Ten small mirrors and colour-splitting plates steer the light in each laser scanner, so 2,500 holders a year are needed, each carrying one plate 20 mm wide, 18 mm high and 1 mm thick. The holder stands on a 10 mm floor in a cell 30 mm square; from the axis of a reamed 8 mm hole in that floor, two M3 threads lie 6.5 mm in front and 6.5 mm to each side, and a 2 mm hole for an eccentric key lies 11 mm in front. Light up to 11 mm wide travels 20 mm above the floor and may pass through the plate, whose coated front face belongs on the hole's axis. Turn and tilt must each be adjustable by 1° either way, only from above, and then stay put at 15 to 30 °C.

Each plate needs two fine adjustments within a 30 mm cell, all reached from above. The holder is turned from 6061-T6, 26 mm in diameter, then milled and slit, so foot, hinge and mirror seat are one piece without play.

A 7.97 mm spigot turns in the floor's hole. The bonding flat lies 1 mm behind its axis, which puts the coated face on the axis, so turning does not shift the mirror sideways. A notch in the foot takes the eccentric key. The 3.6 mm screw holes allow 0.3/9.2 rad, or 1.9° each way, before the screws clamp.

For tilt, the top bends on a web 0.8 mm thick and 3 mm high. One degree stresses it to 69,000 × 0.4 × 0.0175/3 = 161 MPa, below yield. An M3 set screw pushes and an M2 screw pulls, 10 mm behind the web, so the setting is locked both ways.

The body ends 14 mm above the floor, just under the light's lower edge at 14.5 mm.

The model, in CadQuery:

```python
"""Mirror holder. The plate is bonded to its flat, with the coated face on the spigot's axis. All is set from above: an eccentric key in the foot's
notch turns it before two screws clamp it, and a set screw against a lock screw tilts its top on the web."""

import cadquery as cq

CLEAR = {2: 2.4, 3: 3.4, 4: 4.5, 5: 5.5, 8: 9}  # metric threads' clearance holes

GAP = 0.5
HOLDER_D, HOLDER_H, HOLDER_STEP, HOLDER_FOOT, HOLDER_FACE, MIRROR = 26, 14, 5, 4, 2, (20, 18, 1)
SPIGOT, SPIGOT_FIT, SLIT, WEB, KEY_R, KEY_W = (8, 9), 7.97, 3, 0.8, 11, 3
TILT_AT, LOCK_AT = (-8.5, 3.2), (-8.5, -3.2)

# side view: foot, web and the stepped block above the slit
profile = (
    cq.Workplane("XZ")
    .polyline(
        [
            (-HOLDER_D, 0),
            (HOLDER_D, 0),
            (HOLDER_D, HOLDER_FOOT),
            (HOLDER_FACE, HOLDER_FOOT),
            (HOLDER_FACE, HOLDER_H - HOLDER_STEP),
            (-MIRROR[2], HOLDER_H - HOLDER_STEP),
            (-MIRROR[2], HOLDER_H),
            (-HOLDER_D, HOLDER_H),
            (-HOLDER_D, HOLDER_FOOT + SLIT),
            (HOLDER_FACE - WEB, HOLDER_FOOT + SLIT),
            (HOLDER_FACE - WEB, HOLDER_FOOT),
            (-HOLDER_D, HOLDER_FOOT),
        ]
    )
    .close()
    .extrude(HOLDER_D, both=True)
)

# key notch, clamp screws' holes and the lock screw's thread
notch = (
    cq.Workplane("XY")
    .center(HOLDER_D / 2, 0)
    .slot2D(2 * (HOLDER_D / 2 - KEY_R + GAP) + KEY_W, KEY_W)
    .extrude(HOLDER_FOOT)
)
foot = cq.Workplane("XY").pushPoints([(6.5, -6.5), (6.5, 6.5)]).circle(3.6 / 2).extrude(HOLDER_FOOT)
thread = cq.Workplane("XY").pushPoints([LOCK_AT]).circle(2 / 2).extrude(HOLDER_FOOT)

holder = (
    cq.Workplane("XY")
    .circle(HOLDER_D / 2)
    .extrude(HOLDER_H)
    .intersect(profile)
    .union(cq.Workplane("XY").circle(SPIGOT_FIT / 2).extrude(-SPIGOT[1]))
    .cut(notch)
    .cut(foot)
    .cut(thread)
)

# tilt and lock screws, from the top
holder = (
    holder.faces(">Z")
    .workplane(origin=(0, 0, HOLDER_H))
    .pushPoints([TILT_AT])
    .hole(3, HOLDER_H - HOLDER_FOOT - SLIT)
)
holder = (
    holder.faces(">Z")
    .workplane(origin=(0, 0, HOLDER_H))
    .pushPoints([LOCK_AT])
    .cboreHole(CLEAR[2], 4.2, 3.5, HOLDER_H - HOLDER_FOOT - 1)
)

result = holder
```
